This plate closes a relay socket from behind and hangs it on a 35 × 1 mm rail. Millimetres: x from the midplane, y from the lower end, z from the back.
- Housing opening: 25.4 wide, y 1.1 to 76.6. Side windows 4 × 2.5 at y 9, 48, 68.3, with sills at z 2, 5.3, 2. Sleeves of diameter 5.1 at (±11.5, 37).
- Rail: front face at z 3.5, upper edge at y 50.3.
- Latch: 21.2 wide at z 1.8 to 3.3, slides along y below y 15. Its spring, diameter 2.4, seats at y 3.2, z 2.2.
- Carry live strips and hold them sideways: x ±3.8 to 8.3, y 34 to 69, underside z 6.5; and x ±5.7 to 8.3, y 9 to 28, underside z 11. The latter have a shoulder at y 26 that must stop a 50 N pull downwards.
- Stop open clamps at (±9.5, 72, 8.3) and (±9.5, 5.7, 12.8).
- 80 N pull off the rail; creepage 4; V-0. Yearly need: 500,000.

The plate is the link between rail and housing, so stiffness comes first: PA6-GF30 V0, injection moulded, 1.2 mm thick, with a pad of nine cored cells above the rail.

Three hooks, 9 mm wide together, reach 1.4 mm over the rail's lip. If they took all 80 N at their tips, the root would see 80 × 1.4/5.7 = 20 MPa. Windows above the hooks and the latch's keepers let the mould form them without slides.

Six catches, 3.6 mm long, enter the housing's windows by about 0.4 mm; 80 N over them is 9 MPa.

Narrow posts carry the strips, which leaves long surface paths to the rail. The post between the hook windows is cut to 3.5 mm for the same reason. Some posts end in tapered forks that hold the strips sideways, and the fork at y 25.3 meets the shoulder after 0.1 mm. A small lug backs the spring.

Alone, the post under that fork can't stop the 50 N. It is 6.3 mm tall and 5.4 × 1.4 mm at its root, which would see 50 × 6.3/1.76 = 179 MPa; PA6-GF30 breaks at about 170 MPa dry and 100 MPa moist. So each of these two posts has a web on its lower side, in line with the inner prong: 1.2 mm thick at x ±5, from y 20 to the post and from the plate up to z 11. Over the 6 mm from y 20 to 26 the web's section alone is 1.2 × 6²/6 = 7.2 mm³, which brings the root down to 44 MPa.

The model, in FreeCAD:

```python
"""Back plate."""

import FreeCAD as App
import Part
from FreeCAD import Vector
import math

DRAFT = 0.5
PLAY = 0.1
SLIDE_PLAY = 0.2
LEAD = 0.4
SIDES = (-1, 1)
HALF = 13.5
LENGTH = 77.7
DECK = 28.5
TIER_RISE = 18.5
HEIGHT = 61
WALL = 1
SCREW_X = 9.5
SCREW_INSET = 5.7
COMMON = (LENGTH - SCREW_INSET, HEIGHT - 2 * TIER_RISE)
COIL = (SCREW_INSET, DECK)
HEAD_SINK = 2
FIX_X = 11.5
FIX_Y = 37
FIX_D = 3.3
FIX_WALL = 0.9
WINDOWS = [(9, 2), (48, 5.3), (68.3, 2)]
WINDOW_L, WINDOW_H = 4, 2.5
RAIL_Y, RAIL_W, RAIL_FLOOR, RAIL_SLOT = 15, 35.3, 3.5, 1.3
RAIL_TOP = RAIL_Y + RAIL_W
HOOK_Z = RAIL_FLOOR - RAIL_SLOT
HOOK_REACH, HOOK_LAND, HOOK_LEAD = 1.4, 0.8, 0.3
HOOK = [(RAIL_TOP + HOOK_LEAD, HOOK_Z), (RAIL_TOP - HOOK_REACH, HOOK_Z), (RAIL_TOP - HOOK_REACH, HOOK_Z - HOOK_LAND), (RAIL_TOP + HOOK_LEAD, 0)]
HEAD_H = 2
SHANK_L = 7
HEAD_DEPTH = HEAD_SINK + HEAD_H
STRIP_T = 1
RUN_X = (3.8, 8.3)
COMMON_RUN_Z, COIL_RUN_Z = 7.5, 12  # their front faces
TONGUE_DEPTH = HEAD_DEPTH + SHANK_L
COIL_RUN_X, COIL_ANCHOR_Y = (5.7, RUN_X[1]), 26  # the coil strips are narrower up to a shoulder that takes the wire's pull
CAGE_T = 0.8
STROKE = 2.8
OPENING = STROKE + PLAY  # the empty cage closes on its corner radii
CAGE_DEPTH = TONGUE_DEPTH + STRIP_T + OPENING + CAGE_T
SUPPORT_YS = [37.8 + 4.2 * i for i in range(8)]  # the posts under the common strips
PLATE_T, PLATE_HALF, PLATE_END, RIB_T = 1.2, 12.55, 1.2, 1.1
PLATE_Z = RAIL_FLOOR + PLATE_T
CATCH_HS = (0.55, 0.5, 0.55)  # lower in the middle, where the panel screw's sleeve stiffens the wall
CATCH_LAND, CATCH_L = 0.8, WINDOW_L - 2 * SLIDE_PLAY
STOP_W, STOP_T = 3.2, 1.8
COIL_POST_YS = (11, 17.7, COIL_ANCHOR_Y - PLAY - PLATE_T / 2)
FORK_YS, FORK_TAPER = (COIL_POST_YS[-1], SUPPORT_YS[1], SUPPORT_YS[-2]), 15
COIL_WEB_Y = 20  # lower end of the webs that back the coil strips' forks
HOOK_XS = [(-11.2, -9.2), (-2.5, 2.5), (9.2, 11.2)]
HOOK_POST_Y, HOOK_POST_W = SUPPORT_YS[3], 3.5  # narrower between the hooks' windows, for creepage to the rail
TRACK_HALF, KEEPER_W = 10.8, 1
KEEPERS = [((side * (TRACK_HALF - KEEPER_W), side * TRACK_HALF), ys) for side in SIDES for ys in ((2.4, 4.6), (9, 13.8))]
LUG_W, LUG_Y, LUG_Z = 2.2, 3.2, 1.8
RUNNER_Z = 1.8


def on(side, *xs):
    return [side * x for x in xs]


def about(middle, size):
    return middle - size / 2, middle + size / 2


def span(xs, ys, z, radius=0, inset=0):
    """A rectangle between two pairs of coordinates."""
    x1, x2 = min(xs) + inset, max(xs) - inset
    y1, y2 = min(ys) + inset, max(ys) - inset
    if not radius:
        return Part.makePolygon([Vector(x, y, z) for x, y in ((x1, y1), (x2, y1), (x2, y2), (x1, y2), (x1, y1))])
    r = radius - inset
    centres = [(x2 - r, y2 - r), (x1 + r, y2 - r), (x1 + r, y1 + r), (x2 - r, y1 + r)]
    arcs = [
        Part.ArcOfCircle(Part.Circle(Vector(x, y, z), Vector(0, 0, 1), r), i * math.pi / 2, (i + 1) * math.pi / 2).toShape()
        for i, (x, y) in enumerate(centres)
    ]
    edges = []
    for arc, following in zip(arcs, arcs[1:] + arcs[:1]):
        edges += [arc, Part.makeLine(arc.Vertexes[1].Point, following.Vertexes[0].Point)]
    return Part.Wire(edges)


def slab(xs, ys, z, height):
    """A straight block standing on z."""
    return Part.Face(span(xs, ys, z)).extrude(Vector(0, 0, height))


def block(xs, ys, root, tip, angle=DRAFT, radius=0):
    """A drafted block or pocket from z = root to z = tip."""
    inset = abs(tip - root) * math.tan(math.radians(angle))
    return Part.makeLoft([span(xs, ys, root, radius), span(xs, ys, tip, radius, inset)], True, True)


def prism(points, way):
    """Extrudes a polygon along a vector."""
    return Part.Face(Part.makePolygon(points + points[:1])).extrude(way)


def notch(side, z, width, height):
    """A notch for a panel screw, open to the side."""
    low, high = about(FIX_Y, width)
    start, end = Vector(side * FIX_X, low, z), Vector(side * FIX_X, high, z)
    arc = Part.Arc(start, Vector(side * (FIX_X - width / 2), FIX_Y, z), end).toShape()
    sides = Part.makePolygon([end, Vector(side * HALF, high, z), Vector(side * HALF, low, z), start])
    return Part.Face(Part.Wire([arc] + sides.Edges)).extrude(Vector(0, 0, height))


across, top = about(0, 2 * PLATE_HALF), LENGTH - PLATE_END
plate = slab(across, (PLATE_END, top), RAIL_FLOOR, PLATE_T)
for side in SIDES:
    plate = plate.cut(notch(side, RAIL_FLOOR, FIX_D + 2 * (FIX_WALL + SLIDE_PLAY), PLATE_T))
# Windows over the hooks and keepers, through which the mould forms them
for xs in HOOK_XS:
    plate = plate.cut(slab(xs, (RAIL_TOP - HOOK_REACH, RAIL_TOP), RAIL_FLOOR, PLATE_T))
for xs, ys in KEEPERS:
    plate = plate.cut(slab(xs, ys, RAIL_FLOOR, PLATE_T))

# Ribbed pad above the rail, with the fixed hooks
pad = block(across, (RAIL_TOP, top), RAIL_FLOOR, 0)
pitch = (2 * PLATE_HALF - RIB_T) / 3, (top - RAIL_TOP - RIB_T) / 3
for i in (-1, 0, 1):
    for j in (-1, 0, 1):
        xs = about(i * pitch[0], pitch[0] - RIB_T)
        ys = about((RAIL_TOP + top) / 2 + j * pitch[1], pitch[1] - RIB_T)
        pad = pad.cut(block(xs, ys, 0, RAIL_FLOOR, radius=WALL))
parts = [pad]
for xs in HOOK_XS:
    parts.append(prism([Vector(xs[0], y, z) for y, z in HOOK], Vector(xs[1] - xs[0], 0, 0)))

# Cheeks of the latch's track, with the keepers that it runs under
for side in SIDES:
    parts.append(block(on(side, TRACK_HALF, PLATE_HALF), (PLATE_END, RAIL_Y), RAIL_FLOOR, 0))
for (inner, outer), ys in KEEPERS:
    parts.append(slab((inner, outer + math.copysign(PLAY, outer)), ys, 0, RUNNER_Z - PLAY))
parts.append(block(about(0, LUG_W), (PLATE_END, LUG_Y), RAIL_FLOOR, LUG_Z))

# Posts under the common and coil strips, some forked to hold them sideways, stops for their cages, and six catches
for side in SIDES:
    for (y, face), xs, post_ys, top in ((COMMON, RUN_X, SUPPORT_YS, COMMON_RUN_Z - STRIP_T), (COIL, COIL_RUN_X, COIL_POST_YS, COIL_RUN_Z - STRIP_T)):
        parts.append(block(about(side * SCREW_X, STOP_W), about(y, STOP_T), PLATE_Z, face - CAGE_DEPTH))
        prongs = on(side, *about(sum(xs) / 2, xs[1] - xs[0] + 2 * PLAY + PLATE_T))
        for y in post_ys:
            width = HOOK_POST_W if y == HOOK_POST_Y else xs[1] - xs[0] + (2 * (PLATE_T + SLIDE_PLAY) if y in FORK_YS else 0)
            parts.append(block(about(side * sum(xs) / 2, width), about(y, PLATE_T + SLIDE_PLAY), PLATE_Z, top))
            if y in FORK_YS:
                for x in prongs:
                    parts.append(block(about(x, PLATE_T), about(y, PLATE_T), top, top + STRIP_T - PLAY, FORK_TAPER))
            if y == COIL_POST_YS[-1]:
                # A web in line with the inner prong, which takes the wire's pull
                parts.append(block(about(prongs[0], PLATE_T), (COIL_WEB_Y, y), PLATE_Z, top))
    for (y, sill), height in zip(WINDOWS, CATCH_HS):
        foot, heel, tip = min(sill + PLAY, PLATE_Z), sill + PLAY, sill + WINDOW_H - LEAD
        barb = [(0, foot), (0, heel), (height, heel), (height, heel + CATCH_LAND), (0, tip), (-WALL, tip), (-WALL, foot)]
        points = [Vector(side * (PLATE_HALF + x), y - CATCH_L / 2, z) for x, z in dict.fromkeys(barb)]
        parts.append(prism(points, Vector(0, CATCH_L, 0)))

result = plate.multiFuse(parts).removeSplitter()
Part.show(result)
```
